This part opens a pair of snips after every cut.

The two handles hinge on a 5.89 mm pin, and there is 10.6 mm between the inner handle's walls at the pin. With the tool shut, take the pin as origin and x toward the hand. The inside of each handle's back then lies about 20 mm off the centre line at x = 73, and that is a clear place to push, midway across the width. On the way there, a blade eye of 6 mm radius sits at (28.5, 11.7) and another at (28.5, -11.7); don't touch either.

The handles swing 27 degrees in all, and up to 3 more with play. Friction needs 0.2 N m when fully open. The user, 130 mm from the pin, should feel no more than 10 N from this part at any point. Life: 100,000 full strokes, lightly oiled. We need 100,000 a year.

The torque must stay between 0.2 N m open and 1.3 N m shut (10 N × 130 mm). A torsion coil round the hinge pin fits the space and turns with the handles.

I use 2.2 mm spring wire, three and a half turns at 11.6 mm mean diameter. The coil is 10.1 mm long in the 10.6 mm gap, and its 9.4 mm bore leaves room on the pin as closing winds it tighter. Counting the legs' bending, the rate is about 23 N mm per degree. Wound 19 degrees when fully open and 49 when shut, it gives 0.43 to 1.15 N m.

Each leg bends round a blade eye with 1 mm to spare and ends in a short foot on the handle's back. The legs lean 12 degrees, which brings both feet to the middle of the width.

Shut, the wire sees about 1,290 MPa, so the 100,000 strokes need a test. It is wound on a coiler and stress-relieved.

CAD program (FreeCAD, mm):

```python
"""Spring, drawn about the hinge pin. HINGE and LINK are measured from the blades' pivot, 25.5 mm from the pin on the side away from the hand."""

import FreeCAD as App
import Part
from FreeCAD import Vector
from math import asin, atan2, cos, degrees, dist, radians, sin, sqrt

HINGE = (25.5, 0)  # the two handles turn on each other here
LINK = (54, 11.7)  # each blade tail turns in its handle here
EYE_R = 6
WIRE = 2.2
COIL_R = 5.8
COIL_PITCH = 2.25
TURNS = 3.5
LEG_R, LEG_ANGLE, LEG_REACH, FOOT_R, FOOT_L = EYE_R + WIRE / 2 + 1, 26, 39.8, 5, 2
LEG_LEAN = 12  # brings each foot to the middle of its handle's back
ARM, ARM_ANGLE = dist(HINGE, LINK), degrees(atan2(LINK[1], LINK[0] - HINGE[0]))
LEG_L, TOE_IN = sqrt(ARM ** 2 - (COIL_R + LEG_R) ** 2), degrees(asin((COIL_R + LEG_R) / ARM)) - ARM_ANGLE  # from the coil to the eye
COIL_ANGLE = 360 * TURNS + 2 * TOE_IN
COIL_H = COIL_PITCH * COIL_ANGLE / 360


def spring_leg(way):
    """The centre line of a leg: back from the coil, round the blade's eye, and out to a foot on the handle's back."""
    angle = radians(LEG_ANGLE)
    bend = Vector(sin(angle), way * (1 - cos(angle)), 0)
    half_bend = Vector(sin(angle / 2), way * (1 - cos(angle / 2)), 0)
    start = Vector(0, 0, 0)
    eye_in = Vector(LEG_L, 0, 0)
    eye_out = eye_in + bend * LEG_R
    foot_in = eye_out + Vector(cos(angle), way * sin(angle), 0) * LEG_REACH
    foot_out = foot_in + bend * FOOT_R
    end = foot_out + Vector(FOOT_L, 0, 0)
    leg = Part.Wire([
        Part.LineSegment(start, eye_in).toShape(),
        Part.Arc(eye_in, eye_in + half_bend * LEG_R, eye_out).toShape(),
        Part.LineSegment(eye_out, foot_in).toShape(),
        Part.Arc(foot_in, foot_out - half_bend * FOOT_R, foot_out).toShape(),
        Part.LineSegment(foot_out, end).toShape(),
    ])
    leg.rotate(Vector(0, 0, 0), Vector(1, 0, 0), LEG_LEAN)
    leg.translate(Vector(0, way * COIL_R, -way * COIL_H / 2))
    leg.rotate(Vector(0, 0, 0), Vector(0, 0, 1), -way * TOE_IN)
    return leg.Edges


coil = Part.makeHelix(COIL_PITCH, COIL_H, COIL_R)
coil.translate(Vector(0, 0, -COIL_H / 2))
coil.rotate(Vector(0, 0, 0), Vector(0, 0, 1), 90 - TOE_IN)

last_leg = spring_leg(-1)
path = Part.Wire([*spring_leg(1), *coil.Edges, *last_leg])

foot = last_leg[-1]
tip, outward = foot.valueAt(foot.LastParameter), foot.tangentAt(foot.LastParameter)
profile = Part.Wire([Part.Circle(tip, outward * -1, WIRE / 2).toShape()])
spring = path.makePipeShell([profile], True, False)

result = spring
Part.show(result)
```
